This part joins a robot hand's wrist to the arm, 100 a year. The wrist's two axes cross 14.5 mm above the arm's face and are locked straight for now.

From the centre of that face, z up, x across:
- Arm: 16 mm spigot, which also passes the hand's cable; M4 screws from below at x ±13, y ±8; 3 mm dowel at x 13.
- Cross: a spool along x, 36 mm long with 13 mm ends and an M4 thread in each. It must be kept from turning.
- Yoke: two legs 7 mm wide in x, at y ±14 to ±19, ending at z 0.5. Keep them from swinging sideways.
- Forearm cover: two nylon halves that need a fixing at x ±31.5, inside a room of 73 x 59 mm.

The hand lifts 40 kg straight along z. Its grip, 120 N at 207 mm above the axes, gives 25 N m about x.

The grip's moment about the spool is the hard case, so the spool needs a positive lock. Four 2.5 mm dowels, two through each post at 4.4 mm from the axis, share 25 N m: 25,000 / (4 x 4.4) = 1,420 N each. In the spool, which they enter by only 4.2 mm, that is 1,420 / (2.5 x 4.2) = 135 MPa of bearing pressure, which 7075 takes. Their holes are reamed through fork and spool together, and the two stay a pair.

The fork is milled from one piece. Two posts, 12 mm wide, stand 36 mm apart on a 4 mm sole, and an M4 screw through each clamps the spool.

Front and back, the sole reaches out in jaws with slots 7.04 mm wide. The yoke's legs end in them with 0.02 mm on each side, which locks the second axis without another fastener.

The sole has the arm's 16 mm hole, four M4 threads and the dowel hole. Its ends, 63 mm apart, have M2 threads for the cover.

CAD program (build123d, mm):

```python
"""Wrist fork."""

import functools
import math
from collections import namedtuple
from build123d import *

Hole = namedtuple("Hole", "at way d depth kind sink", defaults=("drill", 0))
PITCH = {1.6: 0.35, 2: 0.4, 2.5: 0.45, 3: 0.5, 4: 0.7, 5: 0.8}
CORNER = 1.6  # inside corners left by a 3 mm cutter
FIRM = -0.015
CROSS_Z = 14.5
YOKE_HALF = 3.5
YOKE_IN = 14
YOKE_OUT = 19
TAIL_JAW = 7.5
SPOOL_DOWEL = 2.5
SPOOL_DOWELS = 4.4
POST_IN, POST_OUT, POST_HALF, POST_TOP, SOLE = 18, 24, 6, 25.5, 4
SOLE_HALF, SOLE_DEEP, CUFF_SCREWS = 31.5, 12, (-8, 8)
ARM_PILOT, ARM_SCREWS, ARM_DOWEL = 16, (13, 8), 13  # the arm's spigot, four M4 screws and dowel enter the sole from below
X, Y, Z = Vector(1, 0, 0), Vector(0, 1, 0), Vector(0, 0, 1)
FAR = 200


def outline(points):
    """A closed sketch through (u, v) corners; a third number rounds that corner."""
    spots, ends = [Vector(p[0], p[1]) for p in points], []
    for k, p in enumerate(points):
        at, radius = spots[k], p[2] if len(p) > 2 else 0
        a, b = (spots[k - 1] - at).normalized(), (spots[(k + 1) % len(spots)] - at).normalized()
        half = math.radians(a.get_angle(b)) / 2
        back, middle = radius / math.tan(half), radius / math.sin(half) - radius
        ends.append((at + a * back, at + (a + b).normalized() * middle, at + b * back) if radius else (at, None, at))
    edges = []
    for (start, middle, end), following in zip(ends, ends[1:] + ends[:1]):
        if middle is not None:
            edges.append(Edge.make_three_point_arc(start, middle, end))
        if (following[0] - end).length > 1e-6:
            edges.append(Edge.make_line(end, following[0]))
    return Face(Wire(edges))


def panel(u0, u1, v0, v1, radius=0):
    return outline([(u0, v0, radius), (u1, v0, radius), (u1, v1, radius), (u0, v1, radius)])


def disc(u, v, radius):
    return Face(Wire.make_circle(radius, Plane((u, v, 0))))


def placed(axis, sketch, at):
    """The sketch square to an axis. Its (u, v) are (y, z) for X, (x, z) for Y and (x, y) for Z."""
    return Plane(axis * at, x_dir=Y if axis == X else X, z_dir=-Y if axis == Y else axis) * sketch


def pad(axis, sketch, start, end, mode=Mode.ADD):
    extrude(placed(axis, sketch, start), amount=abs(end - start), dir=axis * math.copysign(1, end - start), mode=mode)


def cut(axis, sketch, start=-FAR, end=FAR):
    pad(axis, sketch, start, end, Mode.SUBTRACT)


def pilot_depth(hole):
    """How deep the drill goes, at full diameter, for a blind tapped or reamed hole."""
    return hole.depth + (2 * PITCH[hole.d] if hole.kind == "blind tap" else 0.6)


def drill(holes):
    for h in holes:
        r, lip = h.d / 2, max(h.sink - h.d, 0) / 2
        profile = [(0, -0.6), (r + lip + 0.6, -0.6), (r, lip)] if lip else [(0, -0.6), (r, -0.6)]
        if h.kind.startswith("blind"):
            core = r - (PITCH[h.d] / 2 if h.kind == "blind tap" else 0.05)
            profile += [(r, h.depth), (core, h.depth), (core, pilot_depth(h)), (0, pilot_depth(h) + core / math.tan(math.radians(70)))]
        else:
            profile += [(r, h.depth + 0.05), (0, h.depth + 0.05 + (r / math.tan(math.radians(59)) if h.kind == "rope" else 0))]
        revolve(Plane(h.at, z_dir=h.way) * (Plane.XZ * outline(profile)), Axis(h.at, h.way), mode=Mode.SUBTRACT)


def mirrored(half):
    """Corners of an outline that is symmetric about u = 0."""
    return half + [(-p[0], *p[1:]) for p in half[::-1]]


POST_DOWELS = [(side, CROSS_Z + z) for side in (1, -1) for z in (-SPOOL_DOWELS, SPOOL_DOWELS)]
FORK_HOLES = [Hole((POST_OUT, 0, CROSS_Z), -X, 4.3, 2 * POST_OUT),
              *[Hole((side * POST_OUT, 0, z), X * -side, SPOOL_DOWEL + FIRM, POST_OUT - POST_IN, "ream", SPOOL_DOWEL + 0.3) for side, z in POST_DOWELS],
              *[Hole((side * SOLE_HALF, y, SOLE / 2), X * -side, 2, 4.5, "blind tap", 2.3) for side in (1, -1) for y in CUFF_SCREWS],
              *[Hole((i * ARM_SCREWS[0], j * ARM_SCREWS[1], 0), Z, 4, SOLE, "tap", 4.4) for i in (1, -1) for j in (1, -1)],
              Hole((ARM_DOWEL, 0, 0), Z, 3, SOLE, "ream", 3.5)]


@functools.cache
def make_wrist_fork():
    with BuildPart() as fork:
        pad(Z, panel(-SOLE_HALF, SOLE_HALF, -SOLE_DEEP, SOLE_DEEP, 1.5), 0, SOLE)
        for side in (1, -1):
            pad(Z, outline(mirrored([(TAIL_JAW + 8, 0), (TAIL_JAW + 8, side * SOLE_DEEP), (TAIL_JAW + 4, side * SOLE_DEEP, 3.1), (TAIL_JAW - 1, side * YOKE_OUT, 1)])), 0, SOLE)
            cut(Z, panel(-YOKE_HALF - 0.02, YOKE_HALF + 0.02, side * (YOKE_IN - CORNER), side * FAR, CORNER))
            cut(Z, panel(side * (POST_OUT + 0.5), side * FAR, -5, 5, 3.1))
            pad(Z, panel(side * POST_IN, side * POST_OUT, -POST_HALF, POST_HALF, 0.8), SOLE, POST_TOP)
        cut(Z, disc(0, 0, ARM_PILOT / 2))  # also the way for the hand's lead
        drill(FORK_HOLES)
    return fork.part


result = make_wrist_fork()
```
